Two profile rails, each 2,840 mm long and 34 mm wide, guide a robot's lift along a welded column whose 5 mm wall is not flat enough to carry them. The pads between wall and rail must bring each rail's underside to 22 mm from the wall and hold it straight sideways. Each rail is fixed by M8 screws every 80 mm, which reach 13 mm below its underside; the carriage's blocks pass 7 mm above that underside and load it with up to 11 kN each, in either direction. Twelve pads serve one machine, 2,400 a year.

Welding distorts the wall, so the seat has to be made true afterwards, and the pad must bring the metal for that. I saw it from 45 × 25 mm flat bar of S235, 480 mm long, which gives six screws a pad and six pads a rail. Once the column is welded, a row is milled in line down to 22 mm.

The cut leaves a strip 8 mm wide and 3 mm high along one side. The rail is pushed against it, so straightness comes from the mill and not from the screws' play. At 3 mm the strip stays 4 mm below the passing blocks. The M8 threads are 15 mm deep for the screws' 13, and their drilled holes end about 3 mm above the wall, so the wall stays closed.

CAD program (CadQuery, mm):

```python
"""Rail pad. The rail is pushed against the raised edge, which lies on the outer side."""

import cadquery as cq

M8 = (8, 1.25, 6.8)  # diameter, pitch, tap drill
RAIL_W = 34
RAIL_PITCH = 80
PAD_HOLES = 6  # each rail lies on a row of bars, butted and milled in line
PAD_L = PAD_HOLES * RAIL_PITCH
PAD_BAR, PAD_T, PAD_EDGE = (45, 25), 22, 8  # flat bar, milled down to the rail's seat beside a datum edge


def tap(body, places, thread, depth):
    """Blind threads, drilled three pitches deeper."""
    d, pitch, core = thread
    seat = cq.Workplane("XY", origin=(0, 0, PAD_T))
    threads = seat.pushPoints(places).circle(d / 2).extrude(-depth)
    cores = seat.pushPoints(places).circle(core / 2).extrude(-(depth + 3 * pitch))
    return body.cut(threads).cut(cores)


edge = RAIL_W / 2 + PAD_EDGE
pad = (
    cq.Workplane("YZ")
    .polyline([
        (edge - PAD_BAR[0], 0),
        (edge, 0),
        (edge, PAD_BAR[1]),
        (RAIL_W / 2, PAD_BAR[1]),
        (RAIL_W / 2, PAD_T),
        (edge - PAD_BAR[0], PAD_T),
    ])
    .close()
    .extrude(PAD_L / 2, both=True)
)
pad = tap(pad, [((k + 0.5) * RAIL_PITCH - PAD_L / 2, 0) for k in range(PAD_HOLES)], M8, 15)

result = pad
```
